Top half of the body of a 28 g toy quadcopter. Datum: axle centre; X along the axle, nose −Y, Z up, in mm.

- Lower shell: meets it at Z −3.3, round a pod 39.2 × 25.4 and four diagonal arms 3.9 wide. Screws 1.4 × 4 come from below at (0, −18) and (±10.1, 4.3), through 1 mm; recesses there narrow from 2.96 to 2.7 across, 0.6 deep.
- Four motors 6 × 14: axes (±20.25, ±20.25), tops at Z 5.6, two 0.45 leads each.
- Propellers: hubs start at Z 7.4, blades at Z 10.8.
- Axle 1.8, with a collar 3.4 × 1 at X 10.3; 50 N along it, 20 N upward at X ±45.
- Circuit board: top at Z 2.05, screws at (0, −8.5) and (0, 9.5), tail end 13.8 wide and reachable from behind; lamps at (±6, −13) shine forward.
- Indoor use, 1 m falls.
- 200,000 a year.

Everything this shell holds comes in from below, so I let all its seats open toward the seam and mould it in ABS without slides. Walls have 0.75 degrees of draft. The windows between the motor cages' ribs shut off at 3 degrees, with the core rising through each band.

Each motor seat narrows to 5.90 mm and grips the can over 2.8 mm. A 1 mm cap stops the can, with a 3.6 mm hole for the shaft. The arms are hollow for the leads, and two keys in each clip them.

The axle lies in a slot through both flanks. Round its collar hangs a box with cheeks of 1.5 mm and, with the flank, 1.8 mm, which take the end load either way.

The roof is 1.35 mm thick because windscreen and scoops are sunk 0.35 mm, leaving 1 mm. Spigots on the three screw bosses centre the lower shell. Two open slots in the bonnet let the lamps shine out.

The part in CadQuery (millimetres):

```python
"""Upper shell."""

import math
import cadquery as cq

LEAD_IN = 0.3
AXLE_D = 1.8
COLLAR_D, COLLAR_WIDTH, COLLAR_AT = 3.4, 1, 10.3  # it takes a side crash either way, on 6 mm2 of the shells
WALL, DRAFT, FIT_DRAFT = 1, 0.75, 0.55  # motor seats and pilot holes have the lesser draft
SHUT_OFF = 3  # where the mould's halves slide shut on each other
SEAM = -3.3
BELLY = -10.9
NOSE = [(0, -20.7), (3.6, -20.2), (8.2, -18.4)]  # corners of the facets
POD_HALF = 12.7
TAIL_HALF, TAIL_Y, TAIL_ROUND = 9.6, 18.5, 2.6
ROOF = [(-22, -0.5, 5.8, -0.6, -1.8, 0.4), (-17.5, 2.5, 5.3, 2.3, 0.2, 0.4), (-13, 5.2, 4.9, 5.0, 2.1, 0.4),
        (-7, 8.1, 4.6, 7.7, 4.2, -0.1), (0, 9.4, 4.4, 9.0, 5.1, -0.3), (7, 8.5, 4.2, 8.1, 4.7, 0.2),
        (14, 6.3, 4.1, 6.0, 2.6, 0.6), (21, 3.2, 4.1, 2.9, -0.6, 0.5)]
ROOF_HALF, ROOF_WALL, RECESS, SHOULDER_ROUND = 13.5, 1.35, 0.35, 0.8
SCREEN_FRONT, SCREEN_BACK, SCREEN_HALF = -13, 9, (4.1, 3.1)
SCOOP_FRONT, SCOOP_BACK, SCOOP_OUTER = (8.4, -15.2), (11.2, 7.5), 11.6
SCOOP_INNER = [(7.3, 6.2), (5.5, 0), (6.5, -9.5), (7.3, -13.2)]
HEADLAMP, HEADLAMP_SIZE = (6.1, -15.4), (1.7, 4.8)  # each headlamp is one open window in the bonnet, over and ahead of its LED
MOTOR_XY = 20.25
ARM_WIDTH, ARM_HIGH, ARM_LENGTH, ARM_BLEND = 3.9, 4.2, 15, 0.5
KEY_U, KEY_LENGTH, KEY_SPAN, KEY_DEEP = -9.5, 2, 2.6, 0.8  # two keys clip the leads and tie the halves of an arm
BAND_R, BAND_HIGH, BUMPER_TIP, BUMPER_ROUND = 4.8, 4.5, 7.9, 1.5
CAP_R, CAP_THICK, CAP_HOLE = 3.5, 1, 3.6
RIB_WIDTH, RIB_ROOT, RIB_TIP = 2.2, 4.95, 4.2
MOTOR_D, MOTOR_TOP = 6, 5.6
MOTOR_PRESS, UPPER_GRIP = 0.1, 2.8  # interference at the bottom of a drafted seat, and its length; pressed into both shells, the can dowels them
SEAT_INNER, SEAT_WIDTH, SEAT_OUTER, FIT = 10.8, 3.7, 12.2, 0.1
THRUST_INNER, THRUST_WIDTH = 8.2, 5.8  # the box round the axle's collar
SHELL_SCREWS = [(0, -18), (10.1, 4.3), (-10.1, 4.3)]
BOARD_SCREWS = [(0, -8.5), (0, 9.5)]
BOSS_D, PILOT_D, SPIGOT = 2.9, 1.1, 0.6
PILOT_DEPTHS = [4.8, 8, 8, 3.8, 4]  # each boss is cored up to the roof
BOARD_Z = 1.25
BOARD_THICK = 0.8
BOARD_REST = (10.8, -4.7)
LEAD_D = 0.45
TAIL_OPENING = 14.1
TAIL_LAMP = (3.2, 1.2)
BOARD_TOP = BOARD_Z + BOARD_THICK
TAN_DRAFT, TAN_FIT_DRAFT, TAN_SHUT_OFF = (math.tan(math.radians(angle)) for angle in (DRAFT, FIT_DRAFT, SHUT_OFF))
WINDOW_R = CAP_R + (MOTOR_TOP - SEAM - BAND_HIGH / 2) * TAN_SHUT_OFF
ARM_PLACES = [cq.Location((sx * MOTOR_XY, sy * MOTOR_XY, 0), (0, 0, 1), math.degrees(math.atan2(sy, sx)))
              for sx in (1, -1) for sy in (1, -1)]


def level(z):
    return cq.Workplane("XY", origin=(0, 0, z))


def flared(outline, high):
    """A block that rises from its outline and widens with the draft."""
    foot = outline.val()
    top = foot.offset2D(high * TAN_DRAFT, "intersection")[0].translate(cq.Vector(0, 0, high))
    return cq.Workplane(obj=cq.Solid.makeLoft([foot, top]))


def pod_plan(inset):
    """The pod's outline at the seam."""
    flank = cq.Edge.makeThreePointArc(cq.Vector(*NOSE[-1]), cq.Vector(POD_HALF, 1), cq.Vector(TAIL_HALF, TAIL_Y))
    centre, r = flank.arcCenter(), flank.radius()
    # centre of the tail's round, and where the round leaves the flank
    y = TAIL_Y - TAIL_ROUND
    x = centre.x + math.sqrt((r - TAIL_ROUND) ** 2 - (y - centre.y) ** 2)
    end = centre + (cq.Vector(x, y) - centre) * (r / (r - TAIL_ROUND))
    plan = (
        level(SEAM)
        .moveTo(*NOSE[0]).lineTo(*NOSE[1]).lineTo(*NOSE[2])
        .threePointArc((POD_HALF, 1), (end.x, end.y))
        .tangentArcPoint((x, TAIL_Y), relative=False)
        .lineTo(-x, TAIL_Y)
        .tangentArcPoint((-end.x, end.y), relative=False)
        .threePointArc((-POD_HALF, 1), (-NOSE[2][0], NOSE[2][1]))
        .lineTo(-NOSE[1][0], NOSE[1][1])
        .close()
    )
    return plan.offset2D(-inset) if inset else plan


def roof(drop):
    """All that lies under the canopy's top, lowered by drop."""
    sections = []
    for y, crown, half, edge, side, bulge in ROOF:
        middle = ((half + ROOF_HALF) / 2, (edge + side) / 2 + 2 * bulge)
        sections.append(
            cq.Workplane("XZ", origin=(0, y, -drop))
            .moveTo(-half, edge)
            .threePointArc((0, crown), (half, edge))
            .bezier([middle, (ROOF_HALF, side)], includeCurrent=True)
            .lineTo(ROOF_HALF, BELLY)
            .lineTo(-ROOF_HALF, BELLY)
            .lineTo(-ROOF_HALF, side)
            .bezier([(-middle[0], middle[1]), (-half, edge)], includeCurrent=True)
            .close()
            .val()
        )
    return cq.Workplane(obj=cq.Solid.makeLoft(sections))


def canopy(inset=0, drop=0):
    """The pod above the seam; with inset and drop, the room inside it."""
    pod = pod_plan(inset).extrude(14, taper=DRAFT).intersect(roof(drop))
    if not inset:
        walls = pod.faces().filter(lambda f: f.geomType() != "BSPLINE").edges().vals()
        tops = pod.faces().filter(lambda f: f.geomType() == "BSPLINE")
        pod = (
            tops.edges()
            .filter(lambda e: e.positionAt(0.5).y > NOSE[-1][1] and any(e.isSame(w) for w in walls))
            .fillet(SHOULDER_ROUND)
        )
    return pod


def recesses():
    """The windscreen and the two scoops, sunk into the canopy's top."""
    front, back = (SCREEN_HALF[0], SCREEN_FRONT), (SCREEN_HALF[1], SCREEN_BACK)
    sunk = (
        cq.Workplane("XY")
        .moveTo(*front)
        .threePointArc((SCREEN_HALF[1] + 0.35, 0), back)
        .threePointArc((0, SCREEN_BACK + 1), (-back[0], back[1]))
        .threePointArc((-SCREEN_HALF[1] - 0.35, 0), (-front[0], front[1]))
        .close()
        .extrude(12)
    )
    for s in (1, -1):
        front, back = (s * SCOOP_FRONT[0], SCOOP_FRONT[1]), (s * SCOOP_BACK[0], SCOOP_BACK[1])
        scoop = (
            cq.Workplane("XY")
            .moveTo(*front)
            .threePointArc((s * SCOOP_OUTER, 0), back)
            .spline([(s * x, y) for x, y in SCOOP_INNER] + [front], includeCurrent=True)
            .close()
            .extrude(12)
        )
        sunk = sunk.union(scoop)
    return sunk.cut(roof(RECESS))


def window_cone():
    """The room between the ribs of a motor cage: drafted inside the band, and a shut-off from there to the cap."""
    return (
        cq.Workplane("XZ")
        .polyline([(0, SEAM), (WINDOW_R + BAND_HIGH / 2 * TAN_DRAFT, SEAM), (WINDOW_R, SEAM + BAND_HIGH / 2),
                   (CAP_R, MOTOR_TOP), (0, MOTOR_TOP)])
        .close()
        .revolve(360, (0, 0, 0), (0, 1, 0))
    )


def rib(root, tip, stop):
    """A rib that rises from the seam to stop; root and tip are its length and width there."""
    lean_x, lean_y = (root[0] - tip[0]) / 2, (root[1] - tip[1]) / 2
    return (
        cq.Workplane("XY")
        .wedge(root[0], stop - SEAM, root[1], lean_x, lean_y, root[0] - lean_x, root[1] - lean_y,
               centered=(True, False, True))
        .rotate((0, 0, 0), (1, 0, 0), 90)
        .translate((0, 0, SEAM))
    )


def inner_ribs():
    """What stands inside the band of the ribs. The core forms these flanks, so their draft runs the other way."""
    width = RIB_WIDTH - 0.55
    post = rib((3, width), (3, width + 2 * (MOTOR_TOP - SEAM) * TAN_DRAFT), MOTOR_TOP).translate((BAND_R - 1.3, 0, 0))
    ribs = post
    for turn in (90, 180, 270):
        ribs = ribs.union(post.rotate((0, 0, 0), (0, 0, 1), turn))
    return ribs.intersect(window_cone())


def arm():
    """Half an arm with half a motor cage, about the motor's axis."""
    cap = MOTOR_TOP + CAP_THICK
    # band with its bumper loop, and the arm
    tip = BUMPER_TIP - BUMPER_ROUND
    cos_lean = (BAND_R - BUMPER_ROUND) / tip
    sin_lean = math.sqrt(1 - cos_lean ** 2)
    half = (
        level(SEAM)
        .moveTo(tip + BUMPER_ROUND * cos_lean, -BUMPER_ROUND * sin_lean)
        .threePointArc((BUMPER_TIP, 0), (tip + BUMPER_ROUND * cos_lean, BUMPER_ROUND * sin_lean))
        .lineTo(BAND_R * cos_lean, BAND_R * sin_lean)
        .threePointArc((-BAND_R, 0), (BAND_R * cos_lean, -BAND_R * sin_lean))
        .close()
        .extrude(BAND_HIGH / 2, taper=DRAFT)
        .edges(">Z")
        .fillet(0.25)
    )
    top_half = ARM_WIDTH / 2 - ARM_HIGH / 2 * TAN_DRAFT
    beam = (
        cq.Workplane("YZ", origin=(-ARM_LENGTH, 0, SEAM))
        .polyline([(-ARM_WIDTH / 2, 0), (ARM_WIDTH / 2, 0), (top_half, ARM_HIGH / 2), (-top_half, ARM_HIGH / 2)])
        .close()
        .extrude(ARM_LENGTH - MOTOR_D / 2)
        .edges("|X and >Z")
        .fillet(0.4)
    )
    loop = level(SEAM).polyline([(RIB_TIP + 0.3, -1.7), (BUMPER_TIP - 1.1, -0.4),
                                 (BUMPER_TIP - 1.1, 0.4), (RIB_TIP + 0.3, 1.7)]).close()
    half = half.union(beam).cut(flared(loop, BAND_HIGH / 2))
    # four ribs
    for turn, root_r in ((0, RIB_TIP + 0.2), (90, RIB_ROOT)):
        ribs = rib((2 * root_r, RIB_WIDTH), (2 * RIB_TIP, RIB_WIDTH - 2 * (cap - SEAM) * TAN_DRAFT), cap)
        half = half.union(ribs.rotate((0, 0, 0), (0, 0, 1), turn))
    half = half.union(level(MOTOR_TOP).circle(CAP_R - FIT / 2).extrude(CAP_THICK))
    half = half.cut(window_cone()).union(inner_ribs())
    # motor seat, with a lead-in to where it grips the can
    loose_r, grip_r, grip_z = MOTOR_D / 2 + 0.03, (MOTOR_D - MOTOR_PRESS) / 2, MOTOR_TOP - UPPER_GRIP
    seat = (
        cq.Workplane("XZ")
        .polyline([(0, SEAM), (loose_r + LEAD_IN, SEAM), (loose_r + 0.07, SEAM + LEAD_IN), (loose_r, grip_z - LEAD_IN),
                   (grip_r + UPPER_GRIP * TAN_FIT_DRAFT, grip_z), (grip_r, MOTOR_TOP), (CAP_HOLE / 2, MOTOR_TOP),
                   (CAP_HOLE / 2, cap), (0, cap)])
        .close()
        .revolve(360, (0, 0, 0), (0, 1, 0))
    )
    return half.cut(seat).cut(lead_way()).union(arm_keys().extrude(-KEY_DEEP, taper=2 * SHUT_OFF))


def arm_keys():
    """The two keys at the seam; the motor's two leads are pressed in between them."""
    width = KEY_SPAN / 2 - LEAD_D
    v = LEAD_D + width / 2
    return level(SEAM).pushPoints([(KEY_U, v), (KEY_U, -v)]).rect(KEY_LENGTH, width)


def lead_way():
    """The channel in half an arm. The keys narrow it."""
    return (
        level(SEAM)
        .center(-(ARM_LENGTH + BAND_R) / 2, 0)
        .rect(ARM_LENGTH - BAND_R, ARM_WIDTH - 2 * WALL)
        .extrude(ARM_HIGH / 2 - WALL, taper=DRAFT)
        .cut(arm_keys().extrude(ARM_HIGH / 2))
    )


def axle_slot():
    """A slot through both flanks, open to the seam and round over the axle."""
    r = AXLE_D / 2
    return (
        cq.Workplane("YZ")
        .moveTo(-r, 0)
        .lineTo(-r + SEAM * TAN_SHUT_OFF, SEAM)
        .lineTo(r - SEAM * TAN_SHUT_OFF, SEAM)
        .lineTo(r, 0)
        .threePointArc((0, r), (-r, 0))
        .close()
        .extrude(POD_HALF + 1, both=True)
    )


def opening_half(z):
    """Half the width of the tail's opening at that height."""
    return TAIL_OPENING / 2 + (BOARD_TOP - z) * TAN_SHUT_OFF


def tail_opening():
    """The board's end lies in it, with the switch and the charging socket under it and the tail lamp in a notch over it."""
    lamp, top = TAIL_LAMP[0] / 2, BOARD_TOP + FIT
    flank = [(opening_half(SEAM), SEAM), (opening_half(top), top), (lamp, top), (lamp - FIT, BOARD_TOP + TAIL_LAMP[1])]
    return (
        cq.Workplane("XZ", origin=(0, TAIL_Y + 1, 0))
        .polyline(flank + [(-x, z) for x, z in reversed(flank)])
        .close()
        .extrude(3)
    )


def thrust_box():
    """It hangs from the roof round the axle's collar: a cheek on either side of it, tied by two webs."""
    outline = level(SEAM).center((THRUST_INNER + SEAT_OUTER) / 2, 0).rect(SEAT_OUTER - THRUST_INNER, THRUST_WIDTH)
    collar = cq.Sketch().rect(COLLAR_WIDTH + 2 * FIT, COLLAR_D + 4 * FIT).vertices().fillet(0.2)
    return flared(outline, 11).cut(level(SEAM).center(COLLAR_AT, 0).placeSketch(collar).extrude(11, taper=DRAFT))


def blend_arms(pod):
    """The pod with its four half arms, blended into its walls."""
    body, half = pod.val(), arm().val()
    arms = [half.moved(place) for place in ARM_PLACES]

    def at_wall(edge):
        if edge.Center().z - SEAM <= FIT:
            return False
        middle = cq.Vertex.makeVertex(*edge.positionAt(0.5).toTuple())
        return body.distance(middle) < 1e-3 and any(a.distance(middle) < 1e-3 for a in arms)

    frame = pod
    for a in arms:
        frame = frame.union(a)
    return frame.edges().filter(at_wall).fillet(ARM_BLEND)


def upper_room():
    """The room under the canopy, less what stands in it."""
    room = canopy(WALL, ROOF_WALL)
    # screw bosses, each tied to its wall
    slot_d, spread = BOSS_D + 2 * FIT, 2 * 11 * TAN_DRAFT
    for x, y in SHELL_SCREWS:
        middle, angle = ((x, y + math.copysign(1.5, y)), 90) if x == 0 else ((x + math.copysign(1.5, x), y), 0)
        boss = (
            cq.Workplane("XY", origin=(*middle, SEAM))
            .slot2D(3 + slot_d, slot_d, angle)
            .workplane(offset=11)
            .slot2D(3 + slot_d + spread, slot_d + spread, angle)
            .loft()
        )
        room = room.cut(boss)
    # the axle's seats: a plain one, and the box that takes its collar
    room = room.cut(flared(level(SEAM).center(-SEAT_INNER - 1, 0).rect(2, SEAT_WIDTH), 11))
    room = room.cut(thrust_box())
    # posts and side rests of the board
    for x, y in BOARD_SCREWS:
        room = room.cut(cq.Solid.makeCone(BOSS_D / 2, BOSS_D / 2 + 7 * TAN_DRAFT, 7, cq.Vector(x, y, BOARD_TOP)))
    for s in (1, -1):
        room = room.cut(flared(level(BOARD_TOP).center(s * BOARD_REST[0], BOARD_REST[1]).rect(3, WALL), 5))
    return room


def make_upper_shell():
    shell = blend_arms(canopy()).cut(recesses()).cut(upper_room())
    way = lead_way().val()
    for place in ARM_PLACES:
        shell = shell.cut(way.moved(place))
    shell = shell.cut(axle_slot()).cut(tail_opening())
    headlamps = (
        cq.Workplane("XY")
        .pushPoints([(HEADLAMP[0], HEADLAMP[1]), (-HEADLAMP[0], HEADLAMP[1])])
        .slot2D(HEADLAMP_SIZE[1], HEADLAMP_SIZE[0], 90)
        .extrude(6)
    )
    shell = shell.cut(headlamps)
    # spigots that centre the lower shell, and the screws' pilot holes
    for x, y in SHELL_SCREWS:
        shell = shell.union(cq.Solid.makeCone(BOSS_D / 2 - 0.15, BOSS_D / 2, SPIGOT, cq.Vector(x, y, SEAM - SPIGOT)))
    for (x, y), deep in zip(SHELL_SCREWS + BOARD_SCREWS, PILOT_DEPTHS):
        foot = cq.Vector(x, y, BOARD_TOP if (x, y) in BOARD_SCREWS else SEAM - SPIGOT)
        shell = shell.cut(cq.Solid.makeCone(PILOT_D / 2 + 0.02, PILOT_D / 2 + 0.02 - deep * TAN_FIT_DRAFT, deep, foot))
    return shell


result = make_upper_shell()
```
